A stacker's fork carriage runs in its mast on four rollers. This part carries the two rollers of one side and joins them to the carriage plate. From the lower roller's axis:

- The upper roller is 445 mm above. Both have a 30 mm stub, and their treads run 31.5 mm to the side of this part's middle plane.
- The carriage plate's front face is 65.5 mm behind and reaches down to 97 mm below. The fork's side meets its back at the bottom and pushes there.
- With the carriage down, a fixed beam fills the space from 37 mm below downwards, as far back as 50.5 mm behind.
- The chassis wall is 49.5 mm ahead. A switch in it, with its face 39 mm ahead, must see this part's front edge at a gap of 4 mm.
- Each roller pushes with 11.3 kN, forwards above and backwards below.

Needed: 400 a year.

The roller forces pass straight into the carriage plate, so a single upright plate welded to it edge-on does the job. The treads sit 31.5 mm to one side, which bends the plate with 11.3 kN x 31.5 mm = 356 N m. Spread over about 100 mm of height at 20 mm thickness, that is 53 MPa.

The front edge lies 35 mm ahead of the axes, which gives the switch its 4 mm.

The lower edge stops 35 mm below the axis, 2 mm above the beam. Behind the beam there is still room, so a toe 11 mm deep runs on down to 92 mm below, 4 mm clear of the beam. It backs the carriage plate where the fork pushes. A round relief of 16 mm radius at its root avoids a sharp corner.

The outline is laser-cut from S355, and both 30 mm seats are bored afterwards.

CAD program (CadQuery, mm):

```python
"""Roller plate."""

import cadquery as cq

MAST_Y = 470
FLANGE_T = 14
TRACK = 71
TRACK_Y = MAST_Y + FLANGE_T + TRACK / 2
FORK_H = 60
FORK_TOP = 90
HEEL_Y = 625
CARRIAGE_T = 40
CARRIAGE_Z = FORK_TOP - FORK_H
CARRIAGE_Y = HEEL_Y - CARRIAGE_T
ROLLER_PLATE_T = 20
MAST_ROLLER_Z = (127, 572)
STUB_D = 30
ROLLER_PLATE_NOSE, ROLLER_PLATE_TOE, TOE_RELIEF = 35, 11, 16  # the toe runs down the carriage plate behind the fork's heel, out of a round relief

nose, back, foot = ROLLER_PLATE_NOSE, CARRIAGE_Y - TRACK_Y, CARRIAGE_Z + 5 - MAST_ROLLER_Z[0]
toe, high = back - ROLLER_PLATE_TOE, MAST_ROLLER_Z[1] - MAST_ROLLER_Z[0] + nose

result = (
    cq.Workplane("XY")
    .workplane(offset=-ROLLER_PLATE_T / 2)
    .moveTo(-nose, -nose)
    .lineTo(toe - 2 * TOE_RELIEF, -nose)
    .threePointArc((toe - TOE_RELIEF, -nose + TOE_RELIEF), (toe, -nose))
    .lineTo(toe, foot + 25)
    .lineTo(back - 3, foot)
    .lineTo(back, foot)
    .lineTo(back, high)
    .lineTo(-nose, high)
    .close()
    .extrude(ROLLER_PLATE_T)
    .edges("|Z")
    .edges("<X")
    .fillet(25)
    .faces(">Z")
    .workplane(origin=(0, 0, 0))
    .pushPoints([(0, z - MAST_ROLLER_Z[0]) for z in MAST_ROLLER_Z])
    .hole(STUB_D)
)
```
